A drone's camera head, 140 g and 50 mm wide, tilts in a fork that rolls with it. All places count from the crossing of the roll and tilt axes. The roll motor's rotor ends 40 mm behind it, 23.6 mm across, with an 8 mm pilot 0.8 mm high and three M1.6 threads on a 15 mm circle, one of them to the right. The tilt motor's base seats 34.5 mm to the left, with a 10.5 mm pilot and three M1.6 threads on a 15 mm circle, one of them forward. Its leads come out through a 2.2 mm hole in that base, 8.7 mm above its centre. Its driver board, 20.6 mm across with a tail 14 mm wide to 22 mm behind its centre, stands 1.7 mm outside that seat. A bearing pin is pressed in 34.5 mm to the right, 7.53 mm across. The head sweeps a radius of 31 mm about the tilt axis. Wires run from the roll motor's hollow shaft to the board, out of the rain. Flight adds up to 3.6 N. Yearly number: 20,000.

Stiffness and a protected wire path matter more here than strength, since 3.6 N is little. I make both legs as channels, 18.4 mm wide with a 1.3 mm floor, open to the outside for a cover. They hold the wires, and their side walls stiffen the legs. Die-cast A380 gives this thin shape directly; milling it from solid would cost far more at this volume.

The inside face behind the head lies 32.8 mm from the tilt axis, 1.8 mm clear of its sweep. The hub is a cup with three posts that stand on the roll motor's rotor. Their screw heads are sunk in 3.9 mm counterbores, with 2 mm of metal under each head, so they stay clear of the camera.

Each leg ends in a round cup, 21.1 mm wide inside, with room for the driver board on the left. Three bosses there hold the board off the floor. Only the seats are milled, and the holes drilled and reamed in one jig, which keeps both ends of the tilt axis in line. Paint protects the casting.

The model, in FreeCAD:

```python
"""Fork. The origin lies on the roll axis at the end of the roll motor's rotor, 40 mm behind the crossing of the axes; x points left, y to the rear, z up."""

import FreeCAD as App
import Part
from FreeCAD import Vector
from math import cos, radians, sin, tan

SCREW_16 = (1.3, 1.8, 3.6)
COUNTERBORE_16 = 3.9  # DIN 974, for an M1.6 pan head
CRANK_REACH, CRANK_LENGTH = 34.5, 40  # from the hub's axis to the motor's seat, and from the hub's face to the motor's axis
CRANK_W, CRANK_T, CRANK_WALL, CRANK_LID, CRANK_CORNER = 18.4, 6, 1.3, 1.2, 9
DRIVE_D = 24
HUB_GRIP, HUB_POST = 2, 6.8  # of a crank's hub: under the heads of its screws, and across their posts
DRIVE_PCD = 15
BASE_PILOT = (10.5, 0.7)
SPINDLE_HOLE = 7.5
WINDING_Y, WINDING_HOLE = -8.7, 2.2  # where a stator's leads come out
DRIVER_D = 20.6
DRIVER_LIFT = 1.7


def facing(origin, z, x):
    return App.Placement(origin, App.Rotation(x, z.cross(x), z, "ZXY"))


def slope(angle):
    return tan(radians(angle))


def pin(start, direction, length, d, draft=0):
    """A round boss or core pin, d across at its start; with draft it narrows on the way."""
    if draft:
        return Part.makeCone(d / 2, d / 2 - length * slope(draft), length, start, direction)
    return Part.makeCylinder(d / 2, length, start, direction)


def post(place, x, y, z0, z1, d, draft=0):
    start = place.multVec(Vector(x, y, z0))
    end = place.multVec(Vector(x, y, z1))
    return pin(start, end - start, abs(z1 - z0), d, draft)


def each(*shapes):
    return [s for shape in shapes for s in (shape, shape.mirror(Vector(0, 0, 0), Vector(1, 0, 0)))]


def drive_screws():
    return [(DRIVE_PCD / 2 * cos(radians(a)), DRIVE_PCD / 2 * sin(radians(a))) for a in (60, 180, 300)]


CRANK_SEAT = facing(Vector(CRANK_REACH, -CRANK_LENGTH, 0), Vector(-1, 0, 0), Vector(0, 1, 0))
CRANK_HUB = facing(Vector(0, 0, 0), Vector(0, -1, 0), Vector(1, 0, 0))


def strap(inner, outer, half, flare):
    """A section swept from the hub round the corner to the seat: from inner to outer, measured from the crank's inside face."""
    back = -CRANK_T - CRANK_LID
    radius = 4
    trim = radius * slope(22.5)
    first = Vector(CRANK_REACH - CRANK_CORNER - trim, back - radius, 0)
    second = Vector(CRANK_REACH - radius, back - CRANK_CORNER - trim, 0)

    def bend(centre, angle):
        return centre + Vector(radius * cos(radians(angle)), radius * sin(radians(angle)), 0)

    path = Part.Wire([
        Part.LineSegment(Vector(0, back, 0), bend(first, 90)).toShape(),
        Part.Arc(bend(first, 90), bend(first, 67.5), bend(first, 45)).toShape(),
        Part.LineSegment(bend(first, 45), bend(second, 45)).toShape(),
        Part.Arc(bend(second, 45), bend(second, 22.5), bend(second, 0)).toShape(),
        Part.LineSegment(bend(second, 0), Vector(CRANK_REACH, -CRANK_LENGTH, 0)).toShape(),
    ])
    wide = half + (outer - inner) * slope(flare)
    section = Part.makePolygon([
        Vector(0, back + inner, -half),
        Vector(0, back + outer, -wide),
        Vector(0, back + outer, wide),
        Vector(0, back + inner, half),
        Vector(0, back + inner, -half),
    ])
    return path.makePipeShell([section], True, False)


depth = CRANK_T + CRANK_LID
hub = post(CRANK_HUB, 0, 0, depth, 0, DRIVE_D + 0.3, 1.5)

part = hub.multiFuse(each(
    strap(0, CRANK_T, CRANK_W / 2, -1.5),
    post(CRANK_SEAT, 0, 0, 0, -CRANK_T, DRIVE_D + 0.3, 1.5),
)).removeSplitter()
part = part.cut(post(CRANK_HUB, 0, 0, depth - CRANK_WALL, -1, DRIVE_D - 3.2, -2))
part = part.cut(each(
    strap(CRANK_WALL, depth + 1, CRANK_W / 2 - 1.6, 2.5),
    post(CRANK_SEAT, 0, 0, -CRANK_WALL, -depth, DRIVER_D + 0.5, -2.5),
)).removeSplitter()

part = part.multiFuse([post(CRANK_HUB, x, y, 0, depth - 1, HUB_POST, -2.5) for x, y in drive_screws()]).removeSplitter()
part = part.multiFuse([post(CRANK_SEAT, x, y, -1, -DRIVER_LIFT, 4) for x, y in drive_screws()]).removeSplitter()

part = part.cut([post(CRANK_HUB, x, y, HUB_GRIP, depth + 1, COUNTERBORE_16, -3) for x, y in drive_screws()])
part = part.cut([hole for x, y in drive_screws() for hole in (
    post(CRANK_HUB, x, y, -1, depth, SCREW_16[1]),
    post(CRANK_SEAT, x, y, 1, -3, SCREW_16[1]),
)])
part = part.cut([
    *each(post(CRANK_SEAT, 0, 0, 1, -3, SPINDLE_HOLE)),
    post(CRANK_SEAT, 0, 0, 1, -3, BASE_PILOT[0]),
    post(CRANK_SEAT, 0, WINDING_Y, 1, -3, WINDING_HOLE),
])

result = part.removeSplitter()
Part.show(result)
```
